A small lid has to swing open by itself, and this spring does it. All positions are from the hinge pin's axis, in mm, with the lid shut.

The pin is 1.5 in diameter and free over a length of 8.1 between the lid's knuckles. The lid's flat underside lies 2.4 above the axis, and the spring should push on it about 4.8 ahead of the pin. On the fixed side there is a seat behind the pin, 3.5 to 5.0 below the axis. Its face leans 20° from upright, forward at the bottom, and would pass 1.38 behind the axis at pin height.

The lid opens through 100° to a stop, where its own weight holds it, so no force is needed there. Shut, its weight gives at most 1 N·mm against the spring. Expect 10,000 closings between -40 and 105 °C. We build 10,000 sockets a year, with one spring in each.

Weight asks for only 1 N·mm, but hinge friction is unknown, so I aim for several times that when shut and nothing when open.

Stainless spring wire of 0.4 mm, coiled to a mean diameter of 2.2 with 12 turns, gives E·d⁴/(64·D·n) = 190,000 × 0.0256/(64 × 2.2 × 12) = 2.9 N·mm per radian. Shutting winds it 100°, to 5 N·mm. The wire then bends at 32 × 5/(π × 0.4³) = 800 MPa. Six turns would double both figures.

The coil is 1.8 inside and shrinks by about 0.05 when wound, so it stays free of the 1.5 pin. At 0.48 pitch the turns don't rub, and the body, about 6.1 long, fits the 8.1 gap.

One leg, 4.5 long and straight, reaches down to the leaning seat. The other is kinked by 25° at a radius of 1, so that its last 2.5 mm lies along the lid's underside instead of digging in with its end.

The model, in CadQuery:

```python
"""Lid spring, unwound, as it lies with the lid open.

Wound about z, the hinge pin's axis, from the leg on the base to the kinked leg under the lid.
HINGE_Z and LID_Z are heights above the socket's circuit board, with the lid shut.
"""

from math import cos, radians, sin
import cadquery as cq

HINGE_Z = 9.3
OPEN = 100
WIRE = 0.4
COIL_R = 1.1
COIL_PITCH = 0.48
COIL_TURNS = 12
BASE_LEG, BASE_LEG_LEAN = 4.5, 20
LID_LEG, LID_LEG_LEAN, KINK_R = 2.5, 25, 1
LID_Z = 11.7
COIL_ANGLE = 360 * COIL_TURNS + BASE_LEG_LEAN - LID_LEG_LEAN - (OPEN - 90)
LID_LEG_RISE = (LID_Z - HINGE_Z - WIRE / 2 - KINK_R + (KINK_R - COIL_R) * cos(radians(LID_LEG_LEAN))) / sin(radians(LID_LEG_LEAN))

out = cq.Vector(cos(radians(COIL_ANGLE)), sin(radians(COIL_ANGLE)), 0)
end = cq.Plane(
    origin=out * COIL_R + cq.Vector(0, 0, COIL_PITCH * COIL_ANGLE / 360),
    xDir=out,
    normal=(0, 0, 1),
)

base_leg = cq.Edge.makeLine(cq.Vector(COIL_R, -BASE_LEG, 0), cq.Vector(COIL_R, 0, 0))
coil = cq.Wire.makeHelix(COIL_PITCH, end.origin.z, COIL_R)
leg = (
    cq.Workplane(end)
    .lineTo(0, LID_LEG_RISE)
    .threePointArc(
        (KINK_R * (cos(radians(LID_LEG_LEAN / 2)) - 1), LID_LEG_RISE + KINK_R * sin(radians(LID_LEG_LEAN / 2))),
        (KINK_R * (cos(radians(LID_LEG_LEAN)) - 1), LID_LEG_RISE + KINK_R * sin(radians(LID_LEG_LEAN))),
    )
    .polarLine(LID_LEG, 90 + LID_LEG_LEAN)
    .wire()
)
path = cq.Wire.assembleEdges([base_leg, *coil.Edges(), *leg.val().Edges()])

spring = (
    cq.Workplane("ZX", origin=(COIL_R, -BASE_LEG, 0))
    .circle(WIRE / 2)
    .sweep(path, transition="transformed")
)

result = spring
```
